This foot ties a leaning leg to a flat ring, through one axis of a universal joint. Three stand on a lower ring and three hang from an upper one. 150 a year.

Datum: centre of the sole; x outward, y away from a twin foot 61 mm off, z from the ring.

- **Leg axis:** crosses z at 19 mm, leaning 37° towards 120° from x.
- **Joint pin:** 16.5 mm along that axis and square to it, parallel to the x–z plane and 8.6 mm from it in y. It turns in two needle cups, 10 × 9 mm, inner ends 19.4 mm apart.
- **Cross and washers:** 19 mm wide in all. The cross is 17.8 mm wide, reaches 5 mm past the pin, and swings 8° each way.
- **Ring:** M5 screws at (0, −19), (±19, 1.5), (0, 13), 5.5 mm into the foot; 4 mm dowels at ±(14, 14), 7 mm in.
- **Rubber cuff:** 9 mm long, for a 49 mm round.
- **Air:** upper feet take an M8 vent; lower ones seal on a 12 × 1.5 mm O-ring.
- **Load:** 900 N, push or pull.

With the slope built into the foot, both rings stay flat. I turn a 56 mm slug of C45, which clears the twin by 5 mm, and mill the sloping face, seat and fork on an angle plate. Nickel plating keeps off rust.

The 49 mm seat is 10 mm long. Two ears, 16 mm wide and 9.5 mm thick, rise from it 19 mm apart. The pin lies 6.5 mm above the seat, so the cross has 1.5 mm below it and can swing about 10°.

The cup seats are reamed in line to 9.98 mm for a press fit. Beside them, 900 N gives 900 / (2 × 9.5 × 6.0) = 8 MPa.

A 4 mm air hole, an M8 thread and an O-ring groove share the sole's centre, so one foot serves either ring. The dowels press into 3.99 mm holes. The slope's feather edge is trimmed off.

The part in CadQuery (millimetres):

```python
"""Right foot."""

import math
import cadquery as cq

TIGHT = 0.01
PITCH = {2: 0.4, 2.5: 0.45, 3: 0.5, 4: 0.7, 5: 0.8, 8: 1.25}  # coarse threads
FINE = 1  # pitch of all larger threads
BASE_T = 25
RING_Z = 293
VENT_D = 4
VENT_M = 8
VENT_TAP = 8
FOOT_D, FOOT_R, FOOT_OFF, FOOT_RISE, FOOT_H = 56, 226, 30.5, 19, 50
FOOT_TOE, TOE_H = 24.5, 2  # the slope's feather edge is trimmed
FOOT_SCREWS = ((0, -19), (19, 1.5), (-19, 1.5), (0, 13))
FOOT_M = 5
FOOT_TAP = 7
FOOT_DOWELS = ((14, 14), (-14, -14))
FOOT_DOWEL_D = 4
DOWEL_DEEP = 8
SEAT_D, SEAT_L = 49, 10  # under the rubber cuffs
EAR_W, EAR_T, EAR_H, EAR_GAP, PIN_UP = 16, 9.5, 14.5, 19, 6.5  # forks
CUP_D = 10
CUP_LEAD = 10.6
CUP_SEAT = CUP_D - 0.02
RING_END = cq.Location((0, 0, 0), (0, 0, 1), 60) * cq.Location((FOOT_R, -FOOT_OFF, RING_Z - FOOT_RISE))
SPAN = cq.Vector(RING_END.toTuple()[0]) - cq.Vector(FOOT_R, FOOT_OFF, BASE_T + FOOT_RISE)
VENT_SEAL_D = 12
SEAL_CORD = 1.5
SEAL_GROOVE = 2
SEAL_DEEP = 1.15


def tap_drill(m):
    return round(m - PITCH.get(m, FINE), 2 if m < 3 else 1)


def drill_depth(m, thread):
    return thread + 2 * PITCH.get(m, FINE)


def bores(spots, d, depth):
    """Round cutters rising from the sole."""
    return cq.Workplane("XY").pushPoints(spots).circle(d / 2).extrude(depth)


def tapped(spots, m, thread):
    return bores(spots, m, thread).union(bores(spots, tap_drill(m), drill_depth(m, thread)))


def seal_groove(bore):
    return (
        cq.Workplane("XY")
        .circle((bore + SEAL_CORD + SEAL_GROOVE) / 2)
        .circle((bore + SEAL_CORD - SEAL_GROOVE) / 2)
        .extrude(SEAL_DEEP)
    )


def fork(floor):
    """Two ears on a floor, with the needle cups' seats in line along its y."""
    pin = cq.Workplane("XZ", origin=(0, 0, PIN_UP)).circle(CUP_SEAT / 2).extrude(EAR_GAP + EAR_T, both=True)
    ears = (
        cq.Workplane("XY")
        .pushPoints([(0, side * (EAR_GAP + EAR_T) / 2) for side in (-1, 1)])
        .box(EAR_W, EAR_T, EAR_H, centered=(True, True, False))
        .cut(pin)
        .edges("%CIRCLE")
        .edges("<Y or >Y")
        .chamfer((CUP_LEAD - CUP_SEAT) / 2)
    )
    return cq.Workplane(obj=ears.val().moved(floor))


def slope(hand):
    """A foot's sloping face: z along the strut, x away from the twin foot."""
    along, away = cq.Vector(SPAN.x, hand * SPAN.y, SPAN.z).normalized(), cq.Vector(0, hand, 0)
    return cq.Plane((0, 0, FOOT_RISE), away - along * away.dot(along), along)


def toe(hand):
    return (
        cq.Workplane("XY")
        .box(FOOT_D, FOOT_D, TOE_H, centered=(False, True, False))
        .translate((FOOT_TOE, 0, 0))
        .rotate((0, 0, 0), (0, 0, 1), math.degrees(math.atan2(hand * SPAN.y, SPAN.x)))
    )


def on_sole(hand, spots):
    return [(x, hand * y) for x, y in spots]


hand = 1

slug = cq.Workplane("XY").circle(FOOT_D / 2).extrude(FOOT_H)
screws = on_sole(hand, FOOT_SCREWS)
dowels = on_sole(hand, FOOT_DOWELS)

foot = (
    slug
    .cut(cq.Workplane(slope(hand)).rect(2 * FOOT_D, 2 * FOOT_D).extrude(FOOT_H))
    .cut(toe(hand))
    .union(cq.Workplane(slope(hand)).circle(SEAT_D / 2).extrude(SEAT_L))
    .union(fork(slope(hand).location * cq.Location((0, 0, SEAT_L))))
    .intersect(slug)  # all lies within the turned slug
    .cut(bores([(0, 0)], VENT_D, FOOT_H))
    .cut(seal_groove(VENT_SEAL_D))
    .cut(tapped(screws, FOOT_M, FOOT_TAP))
    .cut(bores(dowels, FOOT_DOWEL_D - TIGHT, DOWEL_DEEP))
    .cut(bores(dowels, FOOT_DOWEL_D - 0.2, DOWEL_DEEP + 1))
    .cut(tapped([(0, 0)], VENT_M, VENT_TAP))
)

result = foot
```
